A cast wiring box on a servo motor needs a lid that fitters can take off and refit many times.

- The box's rim is 138 mm wide and 119 mm long behind a front lip, which stands 2.5 mm above the rim and leaves 0.3 mm of play. The rim's two rear corners have a 6 mm radius.
- Eight M4 threads, from the lid's centre (lengthwise, sideways): (±50, ±58.5), (±54, 0) and (0, ±63.5) mm.
- A rubber gasket, 3.2 mm wide, runs inside the screws and stands 0.4 mm above the rim before it is pressed down.
- The lid must touch the metal rim, for the earth bond.
- IP65, at up to about 100 °C.
- 400 a year.

The lid has to press a gasket down by 0.4 mm and stay flat between its screws. The widest space between neighbouring screws is 59 mm, which 2.5 mm of aluminium spans without a stiffening rim. That thickness also brings its top flush with the front lip.

A flat outline with holes is laser work at this volume: 5052-H32 sheet, with no tool to pay for. The mill then adds a 0.5 mm chamfer round the top edge and sixteen shallow dimples, 3 mm across and 0.6 mm deep.

The front corners are square, to meet the lip along its whole length; the rear ones follow the box's 6 mm radius. The holes are 4.5 mm, which lets all eight M4 screws start by hand in a cast box.

The lid is painted, but the faces that carry the earth bond are masked.

The model, in FreeCAD:

```python
"""Lid."""

import math

import FreeCAD as App
import Part
from FreeCAD import Vector

SEAM = 0.5  # broken edge round the top of the lid
BOX_W = 138
BOX_R = 6
LID_L, LID_T = 119, 2.5
LID_CORNER, LID_MIDDLE = (50, 58.5), (54, 63.5)  # screws at the corners and at the middle of each side
DIMPLES, DIMPLE_D, DIMPLE_H = [(12.5, 62), (34, 60), (49.5, 43.5), (51, 12.5)], 3, 0.6  # in each quarter of the lid
CLEAR = {3: 3.4, 4: 4.5, 5: 5.5, 6: 6.6}  # ISO 273


def quarters(x, y):
    return [(x, y), (-x, y), (-x, -y), (x, -y)]


LID_HOLES = quarters(*LID_CORNER) + [(LID_MIDDLE[0], 0), (0, LID_MIDDLE[1]), (-LID_MIDDLE[0], 0), (0, -LID_MIDDLE[1])]
LID_DIMPLES = [p for d in DIMPLES for p in quarters(*d)]


def lid_outline():
    """Square at the front, where it meets the lip, and round at the rear corners."""
    front, rear, side = -LID_L / 2, LID_L / 2, BOX_W / 2
    x, y = rear - BOX_R, side - BOX_R  # centres of the rear corners
    d = BOX_R * math.sqrt(0.5)
    edges = [
        Part.LineSegment(Vector(front, -side, 0), Vector(x, -side, 0)),
        Part.Arc(Vector(x, -side, 0), Vector(x + d, -y - d, 0), Vector(rear, -y, 0)),
        Part.LineSegment(Vector(rear, -y, 0), Vector(rear, y, 0)),
        Part.Arc(Vector(rear, y, 0), Vector(x + d, y + d, 0), Vector(x, side, 0)),
        Part.LineSegment(Vector(x, side, 0), Vector(front, side, 0)),
        Part.LineSegment(Vector(front, side, 0), Vector(front, -side, 0)),
    ]
    return Part.Face(Part.Wire([e.toShape() for e in edges]))


lid = lid_outline().extrude(Vector(0, 0, LID_T))
lid = lid.makeChamfer(SEAM, [e for e in lid.Edges if e.CenterOfMass.z > LID_T - 0.01])
holes = [Part.makeCylinder(CLEAR[4] / 2, LID_T + 2, Vector(x, y, -1)) for x, y in LID_HOLES]
dimples = [Part.makeCylinder(DIMPLE_D / 2, DIMPLE_H + 1, Vector(x, y, LID_T - DIMPLE_H)) for x, y in LID_DIMPLES]
lid = lid.cut(holes + dimples)

result = lid
Part.show(result)
```
